This is the straight middle of a robot's upper arm, between shoulder and elbow.

- It joins two aluminium end pieces whose facing shoulders are 235.2 mm apart. They will be turned to suit the tube, inside and out.
- When the robot picks up 5 kg (49 N), the load acts across the tube's axis, 945 mm beyond the near end and 710 mm beyond the far end. The tube's own bending may then add no more than 0.15 mm of movement at the load.
- Peak bending moment: 150 N m.
- Wires with plugs run inside: 60 mm clear bore.
- Outside diameter 100 mm at most, mass 0.9 kg at most.
- Indoor use, wiped down, 0 to 50 °C.
- 6,000 a year.

Stiffness sets this tube. At 150 N m the stress is only 150,000 / 23,100 = 6.5 MPa, so the softened zone beside a weld does no harm.

I take 84 mm outside and 5 mm wall, with I = 972,000 mm⁴. The movement at the load is 49 × (945³ − 710³) / (3 × 69,000 × 972,000) = 0.12 mm. A 3 mm wall, or a 74 mm tube with the same 5 mm wall, gives 0.18 mm and fails.

6061-T6 welds to the aluminium ends and is sold as extruded tube. Sawing and facing to 235.2 mm is then all the shaping needed, with no tool of its own. The 74 mm bore clears the wires, and the tube weighs 1,241 mm² × 235 mm × 2.7 g/cm³ = 0.79 kg. Paint follows after welding.

CAD program (FreeCAD, mm):

```python
"""Upper tube."""

import FreeCAD as App
import Part
from FreeCAD import Vector

UPPER_ARM = 425
SHOULDER_OFFSET = 137.8  # base axis to the upper tube
LARGE_OUT = SHOULDER_OFFSET / 2
LARGE_PORT = SHOULDER_OFFSET - LARGE_OUT  # axis to the port's parting plane
UPPER_D = 84
UPPER_WALL = 5
END_LONG = 26
UPPER_LONG = UPPER_ARM - 2 * (LARGE_PORT + END_LONG)

bore = UPPER_D - 2 * UPPER_WALL
outside = UPPER_D
z = 0
high = UPPER_LONG

base = Vector(0, 0, z)
result = Part.makeCylinder(outside / 2, high, base).cut(Part.makeCylinder(bore / 2, high, base))
Part.show(result)
```
